We need the cross members of a small rover's welded body frame. Each one joins two parallel aluminium rails, 20 mm square, whose inner faces are 456 mm apart. Its outer face must lie flush with the rails' outer faces, because a flat panel screws down over both.

Measured from the middle of the span, the panel's M3 screws come at 0 and ±190 mm, on the member's centreline. They enter from one side only, and no nut can be reached behind them.

When one wheel strikes a rock, up to 70 N m can reach one end of a member, bending it in the plane of the panel. The machine works in dry sand and is limited in mass. Seven are needed a year.

The member has to weld to 20 mm rails, lie flush with them and hold screws without nuts. I saw it from 20 × 20 × 3 mm 6061-T6 tube, 456 mm long with square ends, so that it fits between the rails and all four sides can be welded.

The section modulus is about 1,010 mm³, so 70 N m gives 69 MPa at the end. That stays below the roughly 100 MPa that this alloy keeps beside a weld. A solid bar would weigh almost twice as much.

The 3 mm wall also gives an M3 screw six turns of thread. Three holes are drilled and tapped through one wall, at 0 and ±190 mm. The other three walls stay whole.

The model, in CadQuery:

```python
"""Cross tube."""

import cadquery as cq

TUBE, TUBE_WALL, TUBE_R = 20, 3, 0.5
FRAME_W = 496
CROSS_L = FRAME_W - 2 * TUBE
CROSS_SCREW_X = 190
CROSS_SCREWS = (-CROSS_SCREW_X, 0, CROSS_SCREW_X)


tube = (
    cq.Workplane("XY")
    .box(CROSS_L, TUBE, TUBE)
    .edges("|X")
    .fillet(TUBE_R)
    .cut(cq.Workplane("XY").box(CROSS_L, TUBE - 2 * TUBE_WALL, TUBE - 2 * TUBE_WALL))
    .faces(">Z")
    .workplane(origin=(0, 0, TUBE / 2))
    .pushPoints([(x, 0) for x in CROSS_SCREWS])
    .hole(3, TUBE / 2)  # M3
)

result = tube
```
